A rubber lip that rubs on a turning 33 mm land needs a stiff ring to hold it in the stationary outer ring of a ball bearing. Measured outward from the shoulder on which this part sits, the outer ring offers a bore of 43.5 mm below the shoulder, a groove of 46 mm from 0 to 1.5 mm, and a mouth of 45 mm beyond it. The part must pass that mouth and then stay in for good. A spinning rim, 43 mm inside and 44 mm outside, comes down to 1.2 mm above the shoulder. The cage turns 1.6 mm below it. If grease pumped in at 3 bar cannot escape, it pushes outward with about 190 N. Two go into each bearing, 200,000 a year.

Held behind a 45 mm mouth, the part has to grow after it is in place. It is therefore a shallow cup pressed from 0.5 mm DC01 strip, soft enough to be rolled. It goes in 44.8 mm across and its rim is then rolled out to 46 mm, where it fills the groove's 1.5 mm width. The ring's step of 0.5 mm all round then holds it against the grease.

With the rim rolled out, the cup is 45 mm inside, so the spinning rim keeps a gap of 0.5 mm. The floor is flat and sits on the shoulder. Its top is 0.7 mm below that rim.

The 37 mm hole leaves 2 mm to the land for the rubber to flex in. The steel is phosphated and primed so that the rubber bonds. Bends are 0.5 mm inside, the same as the sheet, which suits plain drawing.

CAD program (CadQuery, mm):

```python
"""Seal carrier. A shallow cup, its rim rolled out to fill the outer ring's groove; z = 0 is the face that sits on the shoulder."""

import cadquery as cq

SEAL_GROOVE_D = 46
SEAL_GROOVE_W = 1.5
SHEET_T = 0.5
BEND_R = 0.5
CARRIER_HOLE = 37

d = SEAL_GROOVE_D
height = SEAL_GROOVE_W

hole, rim = CARRIER_HOLE / 2, d / 2
carrier = (
    cq.Workplane("XZ")
    .moveTo(hole, 0)
    .lineTo(rim - BEND_R - SHEET_T, 0)
    .tangentArcPoint((rim, BEND_R + SHEET_T), relative=False)
    .lineTo(rim, height)
    .lineTo(rim - SHEET_T, height)
    .lineTo(rim - SHEET_T, SHEET_T + BEND_R)
    .tangentArcPoint((rim - SHEET_T - BEND_R, SHEET_T), relative=False)
    .lineTo(hole, SHEET_T)
    .close()
    .revolve(360, (0, 0, 0), (0, 1, 0))
)

result = carrier
```
